A toy radar dish is to turn 6.5 times as fast as a 52-tooth ring, module 0.8, whose upright axis is 24.2 mm away. Taking the top of the fixed support as zero, the support has a 3.2 mm hole 2.4 mm deep, round which a wall 1.2 mm high curves on the ring's side, 4.5 mm from the hole's axis, the ring's teeth stand from 1.6 to 4.6 mm, and the dish's 4.4 mm stem ends at 7.8 mm, with a 2.5 mm tip below it, 3 mm long, chamfered over its last 0.3 mm and flattened by 0.4 mm on one side. The piece carries the dish, must stay in place when the toy is turned over, and sees 5.6 mN·m if a child stops the dish; 100,000 are needed a year, each joined to its dish by a child's hand.

52 / 6.5 gives 8 teeth. They are 3 mm long and carry 1.8 N when the dish is stopped (5.6 / 3.2), which ABS bears.

Nothing above holds the piece down, so the ring must. A flange 8.4 mm across stands on the support and reaches 1.56 mm under the ring's teeth, with 0.2 mm to spare. Below it a 3 mm spigot goes 2.3 mm into the hole, deep enough to stay in if the ring lifts a little.

The hub rises to the stem's shoulder and takes the flattened tip. Only 1.1 mm near the tip's end is gripped, by 0.04 mm; the rest slips in, which keeps the push low for a child.

The mould parts round the flange, where the gate sits on the rim. The rim passes the support's wall at 0.3 mm, or 0.2 mm with the spigot's play, where the gate's stub could catch if the rim were fully round. So the gate sits on a flat 0.4 mm deep, and a stub up to that height stays inside the rim's circle. The flat lies at a gap between two teeth, since a tooth reaches 3.96 mm from the axis and would overhang it by 0.16 mm. When the flat faces the ring, the flange still reaches 1.16 mm under the ring's teeth. The teeth slim by 0.6° upward so that they release.

The part in CadQuery (millimetres):

```python
"""Dish pinion. Its flange stands on the support and runs under the ring's teeth, which keep it down.
The support's top lies at z = 22.2; the flange is drawn 0.05 above it."""

from math import acos, cos, degrees, pi, radians, sin, sqrt, tan
import cadquery as cq

WALL = 1.2
LEAST_DRAFT = 0.6
LEAST_SLOPE = tan(radians(LEAST_DRAFT))
PLAY = 0.2  # running fits: on the diameter, and at each thrust face
REST = 0.05
LIGHT_GRIP = 0.04
GATE_POCKET = 0.4  # the gate on the flange's rim is sunk so deep
COARSE = 0.8
PRESSURE_ANGLE = 20
DISH_TEETH = 8
DECK_TOP = 23.4
CARRIER_Z = 23.8
COARSE_FACE = 3
EAR_T = 2.4
DISH_KEY_GRIP_L = 1.1
INPUT_PEG_D = 3
DISH_TIP_D = 2.5
DISH_TIP_L = 3
DISH_FLANGE_R = 4.2
DISH_SEAT_Z = 30


def polar(r, angle):
    return r * cos(radians(angle)), r * sin(radians(angle))


def turned(*points):
    """A round piece from half its section (radius, height)."""
    return cq.Workplane("XZ").polyline(points).close().revolve(360, (0, 0, 0), (0, 1, 0))


def involute(z, teeth, module, thinning, addendum=0.95, dedendum=1.2):
    """A spur gear's outline at height z, with a tooth on +x."""
    pitch = module * teeth / 2
    base, root, tip = pitch * cos(radians(PRESSURE_ANGLE)), pitch - dedendum * module, pitch + addendum * module
    thick = module * pi / 2 - thinning

    def roll(r):
        a = acos(min(base / r, 1))
        return tan(a) - a

    def at(r, k, flank):
        half = degrees(thick / (2 * pitch) + roll(pitch) - roll(r))
        return polar(r, 360 * k / teeth + flank * half)

    low = base if base > root + 0.1 else root
    mid = (low + tip) / 2
    gear = cq.Workplane("XY", origin=(0, 0, z)).moveTo(*at(root, 0, -1))
    for k in range(teeth):
        if k > 0:
            gear = gear.lineTo(*at(root, k, -1))
        if low > root:
            gear = gear.lineTo(*at(low, k, -1))
        gear = gear.threePointArc(at(mid, k, -1), at(tip, k, -1))
        gear = gear.lineTo(*at(tip, k, 1))
        gear = gear.threePointArc(at(mid, k, 1), at(low, k, 1))
        if low > root:
            gear = gear.lineTo(*at(root, k, 1))
    return gear.close().val()


def drafted_teeth(teeth, module, length, start=0):
    """A deep gear, whose teeth slim along their length for the mould."""
    less = abs(length) * LEAST_SLOPE
    ends = [
        involute(start, teeth, module, 0.06 * module),
        involute(start + length, teeth, module, 0.06 * module + 2 * less, 0.95 - less / module, 1.2 + less / module),
    ]
    return cq.Workplane(obj=cq.Solid.makeLoft(ends, True))


def dish_key(less=0):
    """The round with a flat by which the pinion turns the dish."""
    r = (DISH_TIP_D - less) / 2
    flat = r - 0.4
    x = sqrt(r * r - flat * flat)
    return cq.Workplane("XY", origin=(0, 0, DISH_SEAT_Z)).moveTo(x, flat).threePointArc((0, -r), (-x, flat)).close()


flange, r, tip = DECK_TOP - WALL + REST, INPUT_PEG_D / 2, DECK_TOP - WALL + 2 * REST - EAR_T
pinion = turned(
    (0, tip),
    (r - 0.2, tip),
    (r, tip + 0.2),
    (r, flange),
    (DISH_FLANGE_R, flange),
    (DISH_FLANGE_R, CARRIER_Z - PLAY),
    (2.3, CARRIER_Z - PLAY),
    (2.2, DISH_SEAT_Z),
    (0, DISH_SEAT_Z),
)

# a flat on the rim for the gate, at a gap between two teeth, so that none overhangs it
gate = (
    cq.Workplane("XY")
    .box(1, 4, DISH_SEAT_Z, centered=(False, True, False))
    .translate((DISH_FLANGE_R - GATE_POCKET, 0, 0))
    .rotate((0, 0, 0), (0, 0, 1), 180 / DISH_TEETH)
)
pinion = pinion.cut(gate).union(drafted_teeth(DISH_TEETH, COARSE, COARSE_FACE, CARRIER_Z - PLAY))

# the dish's key slips in, and only its end is gripped
pinion = pinion.cut(dish_key(LIGHT_GRIP).extrude(-DISH_TIP_L - 0.3))
pinion = pinion.cut(dish_key(-0.1).extrude(DISH_KEY_GRIP_L + 0.3 - DISH_TIP_L))
pinion = pinion.cut(
    turned((0, DISH_SEAT_Z - 0.6), (0.8, DISH_SEAT_Z - 0.6), (DISH_TIP_D / 2 + 0.25, DISH_SEAT_Z), (0, DISH_SEAT_Z))
)

result = pinion
```
